We have a 28 mm lamp lying half sunk in a slot in a 10 mm plastic frame plate, and it needs something to hold it. The origin is the lamp's axis at its back face, which is level with the plate's top face.

The slot is 29 mm wide and ends 15 mm behind the lamp's back. The lamp has M3 threads 8.5 mm either side of the axis, for screws 16 mm long that enter 6 mm. A cable gland, 8 mm across its flats, sticks out 11 mm backward, 5 mm above the axis, and its lead goes on aft. The plate has pilot holes for 3.9 x 19 mm thread-forming screws, 21 mm either side and 7 mm behind the lamp's back.

Nothing may hang below the plate. The lamp weighs about 60 g; allow for a 20 N knock on its front rim, 36 mm ahead. It's in seawater, 80 a year.

The part joins a vertical face to a horizontal one round a cable, and 80 a year don't pay for a mould. Printed in nylon powder it needs no tool, no machining and no protection from the sea.

A disc 24 mm across and 10 mm thick stands behind the lamp and takes its two screws, which leaves 6 mm of a 16 mm screw for the lamp. Its lower side is cut flat 8 mm under the axis, 2 mm above the plate's underside. A 10 mm hole clears the gland.

From the disc a bridge, 54 mm long and 9 mm thick, lies on the plate across the slot. It leaves 10 mm of each 19 mm screw for the plate. The bridge is 14 mm deep but cut back behind the disc, to free the screw heads. If 20 N hits the rim, 43 mm from the screws, the bridge pries over 7 mm and each screw holds up to about 70 N.

CAD program (CadQuery, mm):

```python
"""Lamp holder, with x up and z forward along the lamp's axis."""

import cadquery as cq

CLEAR = {2: 2.4, 2.5: 2.9, 3: 3.4, 4: 4.5, 5: 5.5}  # clearance holes
PLATE_T = 10
TAPPING_HOLE = 4.3
LAMP_GLAND = 5
LAMP_SCREWS = 8.5
HOLDER_T, HOLDER_R, HOLDER_EARS, HOLDER_EAR_T, HOLDER_L = 10, 12, 21, 9, 14

disc = (
    cq.Sketch()
    .circle(HOLDER_R)
    .push([(-PLATE_T + 2 - HOLDER_R / 2, 0)])
    .rect(HOLDER_R, 4 * HOLDER_R, mode="s")
    .reset()
)
ears = (
    cq.Sketch()
    .rect(2 * HOLDER_EARS + 12, HOLDER_L)
    .vertices()
    .fillet(4)
    .reset()
    .push([(0, -HOLDER_T)])
    .rect(2 * HOLDER_R + 2, HOLDER_L, mode="s")
    .reset()
    .push([(-HOLDER_EARS, 0), (HOLDER_EARS, 0)])
    .circle(TAPPING_HOLE / 2, mode="s")
    .reset()
)

holder = (
    cq.Workplane("XY")
    .placeSketch(disc)
    .extrude(-HOLDER_T)
    .union(
        cq.Workplane("YZ", origin=(0, 0, -HOLDER_L / 2))
        .placeSketch(ears)
        .extrude(HOLDER_EAR_T)
    )
    .faces(">Z")
    .workplane(origin=(0, 0, 0))
    .pushPoints([(LAMP_GLAND, 0)])
    .hole(2 * 5)
    .pushPoints([(0, -LAMP_SCREWS), (0, LAMP_SCREWS)])
    .hole(CLEAR[3])
)

result = holder
```
